This is the air-driven muscle of a soft finger, 10 a year. It must curl 100° toward its flat side and spring straight when vented. Supply is 110 kPa, relief 125.

Datum: socket mouth x = 0, finger axis y = z = 0, back +z; mm.

- The socket takes a root 18 wide and 10 deep, round on the back and flat at z = -9, and bonds to the sleeve's bare cloth up to x = -2.5.
- A steel plate closes x = -10. Behind it a ferrule offers a room 5 across and 6 long, with a 3.8 neck. Once the rubber has cured, an air barb, 1.8 in the shank and 2.3 at the crest, is screwed through the ferrule's floor into the inlet bore, where it lies from x = -16 to -10.5.
- A cloth sleeve inside the rubber runs to x = 43: crown radius 8.1 inside, strip top at z = -6.4, 11 slits from x = 7.5 at 3 pitch. It takes in 1,368 mm³ of air per radian.
- Sensor legs, 3 square, lie at y = ±4.7, z = 3.3 and -1.85, and at y = ±7.5, z = -7.5. From x = -10 to -3 they have thicker ends, which hold their lamps (LED or photodiode): 3.7 round on the upper legs, 4 across and centred on y = ±7, z = -7 on the bottom ones.
- A separate fingertip starts at x = 43.

At 100° (1.75 rad) the finger takes in 2,390 mm³, so it needs a chamber and not just a feed hole. I use an upright slot, 4.4 × 11 mm, from x = -5 to 33. It holds about 1,500 mm³ and leaves 1 mm of rubber to the sensor legs, 1.4 mm to the strip and 2.1 mm to the crown. A cone joins it to a 1 mm inlet bore before the first slit.

The material is very soft silicone, cast straight so that its own stretch reopens the finger. It is cast round sleeve, sensors and a wax core, because the chamber is wider than the inlet and a solid core could not be drawn. The wax is dissolved out.

The skin is 9 mm in radius on the back and flat below, with low ridges over the slits. On the back it stops at x = -2.5 to bare the cloth for bonding. The rear stub fills the ferrule behind its neck, which holds it in.

CAD program (FreeCAD, mm):

```python
"""Short finger body."""

import math
import FreeCAD as App
import Part
from FreeCAD import Vector

DIGIT_R = 9  # round back, flat palm side
ROOT = 10  # length of rubber inside the socket
BARE_TO = -2.5  # up to here the mould grips the sleeve, whose bare weave then takes the adhesive
LEAD = 6  # straight length from the socket to the first band
BAND_PITCH = 3
TIP_RUN = 22  # straight length beyond the last band
TIP = 18  # the smooth fingertip is a second pour here
RIDGE, RIDGE_SIDE, RIDGE_FOOT = 0.3, 0.1, 0.35  # the skin swells between the bands
BORE = 1
CHAMBER_W, CHAMBER_H, CHAMBER_Z = 4.4, 11, 0.5  # the air chamber, an upright slot between the upper guides' legs, and its middle above the bore
CHAMBER_X, CHAMBER_FLARE = -5, 35  # the bore opens into it by a cone of so many degrees a side, inside the sleeve's unslit cuff
CHAMBER_SHORT, CHAMBER_END_R = 2, 2  # its round blind end lies so many bands before the last
BANDS = 11
FABRIC = 0.3
SLEEVE_R = 8.4
SLEEVE_PAST = TIP_RUN - TIP  # beyond the last band; it runs from the root plate to the fingertip
SLIT = 1.2  # the rubber in the slits takes the whole stretch of the digit's back
STRIP_W, STRIP_Z = 6, 7  # the hoops lap by the strip's whole width; its underside below the bore
STRIP_R, FLANK_R, FLANK_FLAT = 1.5, 4.6, 0.6  # from the strip up to the round back
TOP, MIDDLE, BOTTOM = (4.7, 3.3), (4.7, -1.85), (7.5, -7.5)  # y and z of the guides
BOTTOM_INSET = 0.5  # the ends lie so much further in, which keeps the lamps inside the root
LEG_CHAMFER = 0.5  # leaves the upper guide's legs a wall of rubber under the sleeve
GUIDE = 3
END, UPPER_END, END_L = 4, 3.7, 7
LOOP_RUN = 2.5  # from the last band to the top and the middle loop
TOE_RUN = 8  # the bottom loop runs on inside the separate fingertip
STUB_D, STUB_L = 5, 6
NECK_D, NECK_L, NECK_RAMP = 3.8, 1.2, 1.1  # the ferrule's lip keeps the stub in
FERRULE_EDGE = 0.2

X_AXIS = Vector(1, 0, 0)


def polar(r, degrees):
    return Vector(0, r * math.cos(math.radians(degrees)), r * math.sin(math.radians(degrees)))


def band_x(bands):
    return LEAD + bands * BAND_PITCH


def line(a, b):
    return Part.LineSegment(a, b).toShape()


def polyline(*points):
    """Straight edges across X, through points (y, z)."""
    return Part.makePolygon([Vector(0, y, z) for y, z in points]).Edges


def arc(*points):
    """An arc across X, through three points (y, z)."""
    return Part.Arc(*[Vector(0, y, z) for y, z in points]).toShape()


def prism(edges, x0, x1):
    """A section, stood across X and extruded from x0 to x1."""
    face = Part.Face(Part.Wire(edges))
    face.translate(Vector(x0, 0, 0))
    return face.extrude(Vector(x1 - x0, 0, 0))


def digit_section():
    r = DIGIT_R
    return [arc((r, 0), (0, r), (-r, 0))] + polyline((-r, 0), (-r, -r), (r, -r), (r, 0))


def root_section():
    """The digit's section without the skin on its back."""
    r, s, flat = DIGIT_R, SLEEVE_R, -FLANK_FLAT
    return [arc((s, 0), (0, s), (-s, 0))] + polyline(
        (-s, 0), (-s, flat), (-r, flat), (-r, -r), (r, -r), (r, flat), (s, flat), (s, 0)
    )


def upper_guide(g):
    """Both legs and the loop, with the thicker ends."""
    y, z = g
    h = GUIDE / 2
    last = band_x(BANDS)
    parts = []
    for side in (1, -1):
        parts.append(Part.makeCylinder(UPPER_END / 2, END_L, Vector(-ROOT, side * y, z), X_AXIS))
        leg = polyline(
            (side * (y - h), z - h),
            (side * (y + h), z - h),
            (side * (y + h), z + h - LEG_CHAMFER),
            (side * (y + h - LEG_CHAMFER), z + h),
            (side * (y - h), z + h),
            (side * (y - h), z - h),
        )
        parts.append(prism(leg, END_L - ROOT, last))
        parts.append(Part.makeBox(LOOP_RUN, GUIDE, GUIDE, Vector(last, side * y - h, z - h)))
    turn = last + LOOP_RUN
    section = Part.Face(Part.makePolygon([
        Vector(turn, -y - h, z - h),
        Vector(turn, -y + h, z - h),
        Vector(turn, -y + h, z + h),
        Vector(turn, -y - h, z + h),
        Vector(turn, -y - h, z - h),
    ]))
    parts.append(section.revolve(Vector(turn, 0, 0), Vector(0, 0, 1), 180))
    return parts[0].multiFuse(parts[1:]).removeSplitter()


def bottom_leg(side):
    """The end is round toward the sleeve and fills the digit's corner."""
    y, z = BOTTOM[0] - BOTTOM_INSET, BOTTOM[1] + BOTTOM_INSET
    r = END / 2
    k = r * math.sqrt(0.5)
    end = polyline(
        (side * y, z + r), (side * (y + r), z + r), (side * (y + r), z - r), (side * (y - r), z - r), (side * (y - r), z)
    )
    end.append(arc((side * (y - r), z), (side * (y - k), z + k), (side * y, z + r)))
    start = END_L - ROOT
    corner = Vector(start, side * BOTTOM[0] - GUIDE / 2, BOTTOM[1] - GUIDE / 2)
    leg = Part.makeBox(band_x(BANDS) + TOE_RUN - start, GUIDE, GUIDE, corner)
    return prism(end, -ROOT, start).fuse(leg).removeSplitter()


def hoop_arcs(lift):
    """Centre, outer radius and angles of the two arcs from the strip up to the round back; the inner margin is lifted."""
    first = Vector(0, STRIP_W / 2, STRIP_R - STRIP_Z + lift)
    second = Vector(0, SLEEVE_R - FLANK_R, -FLANK_FLAT)
    way = second - first
    slope = math.degrees(math.atan2(way.z, way.y) + math.asin((STRIP_R - FLANK_R) / way.Length))
    return [(first, STRIP_R, -90, slope - 90), (second, FLANK_R, slope - 90, 0)]


def hoop_side(side, lift, inset, here):
    """From a corner of the lap up to the round back."""
    edges = []
    for centre, r, a0, a1 in hoop_arcs(lift):
        points = [centre + polar(r - inset, a) for a in (a0, (a0 + a1) / 2, a1)]
        points = [Vector(0, side * p.y, p.z) for p in points]
        edges += [line(here, points[0]), Part.Arc(*points).toShape()]
        here = points[2]
    edges.append(line(here, Vector(0, side * (SLEEVE_R - inset), 0)))
    return edges


def hoop_outline(inset, corner):
    """From the corner up one side, over the back and down the other side."""
    r = SLEEVE_R - inset
    up = hoop_side(1, 0, inset, corner)
    down = hoop_side(-1, FABRIC, inset, corner)[::-1]
    return up + [arc((r, 0), (0, r), (-r, 0))] + down


def sleeve():
    """A tube of cloth, slit into hoops whose ends lap across the strip and are sewn to it. The slits run out through those ends"""
    end = band_x(BANDS) + SLEEVE_PAST
    outside = prism(hoop_outline(0, Vector(0, -STRIP_W / 2, -STRIP_Z)), -ROOT, end)
    inside = prism(hoop_outline(FABRIC, Vector(0, STRIP_W / 2, 2 * FABRIC - STRIP_Z)), -ROOT, end)
    cloth = outside.cut(inside)
    for k in range(BANDS):
        x = band_x(k + 0.5) - SLIT / 2
        slit = Part.makeBox(SLIT, 2 * DIGIT_R, 2 * DIGIT_R, Vector(x, -DIGIT_R, -DIGIT_R))
        strip = Part.makeBox(SLIT, STRIP_W, 2 * FABRIC, Vector(x, -STRIP_W / 2, -FABRIC - STRIP_Z))
        cloth = cloth.cut(slit.cut(strip))
    return cloth.removeSplitter()


def stub():
    """The room in the ferrule, from its mouth in the root plate's inner face."""
    neck, r = NECK_D / 2, STUB_D / 2
    points = [
        (0, 0),
        (0, neck + FERRULE_EDGE),
        (-FERRULE_EDGE, neck),
        (-NECK_L, neck),
        (-NECK_L - NECK_RAMP, r),
        (-STUB_L, r),
        (-STUB_L, 0),
        (0, 0),
    ]
    profile = Part.Face(Part.makePolygon([Vector(x - ROOT, y, 0) for x, y in points]))
    return profile.revolve(Vector(0, 0, 0), X_AXIS, 360)


def digit_skin():
    crest, half = DIGIT_R + RIDGE_SIDE, BAND_PITCH / 2 - 0.1
    a, b = Vector(-half, 0, RIDGE_FOOT - crest), Vector(half, 0, RIDGE_FOOT - crest)
    swell_edges = [Part.Arc(a, Vector(0, 0, -crest), b).toShape()]
    swell_edges += Part.makePolygon([b, Vector(half, 0, 0), Vector(-half, 0, 0), a]).Edges
    swell = Part.Face(Part.Wire(swell_edges)).revolve(Vector(0, 0, 0), X_AXIS, 360)

    root = prism(root_section(), -ROOT, BARE_TO)
    digit = prism(digit_section(), BARE_TO, band_x(BANDS) + TIP_RUN - TIP)
    swells = [swell.translated(Vector(band_x(k + 0.5), 0, RIDGE - RIDGE_SIDE)) for k in range(BANDS)]
    return digit.multiFuse([root, stub()] + swells).removeSplitter()


def chamber():
    """The room that a soluble wax core leaves in the casting. It takes the air of the curl, and the guides lie in its side walls."""
    r = CHAMBER_W / 2
    low, high = CHAMBER_Z - CHAMBER_H / 2 + r, CHAMBER_Z + CHAMBER_H / 2 - r
    slot = [
        arc((r, high), (0, high + r), (-r, high)),
        *polyline((-r, high), (-r, low)),
        arc((-r, low), (0, low - r), (r, low)),
        *polyline((r, low), (r, high)),
    ]
    end = band_x(BANDS - CHAMBER_SHORT)
    room = prism(slot, CHAMBER_X, end)
    room = room.makeFillet(CHAMBER_END_R, [e for e in room.Edges if e.CenterOfMass.x > end - 0.01])
    length = end - CHAMBER_X
    wide = BORE / 2 + length * math.tan(math.radians(CHAMBER_FLARE))
    return room.common(Part.makeCone(BORE / 2, wide, length, Vector(CHAMBER_X, 0, 0), X_AXIS))


def air_way():
    """The chamber, and the bore left by the spring steel wire that carries its core."""
    bore = Part.makeCylinder(BORE / 2, CHAMBER_X + ROOT + STUB_L, Vector(-ROOT - STUB_L, 0, 0), X_AXIS)
    return chamber().fuse(bore)


body = digit_skin()
for inside in (sleeve(), air_way(), upper_guide(TOP), upper_guide(MIDDLE), bottom_leg(1), bottom_leg(-1)):
    body = body.cut(inside)

result = body.removeSplitter()
Part.show(result)
```
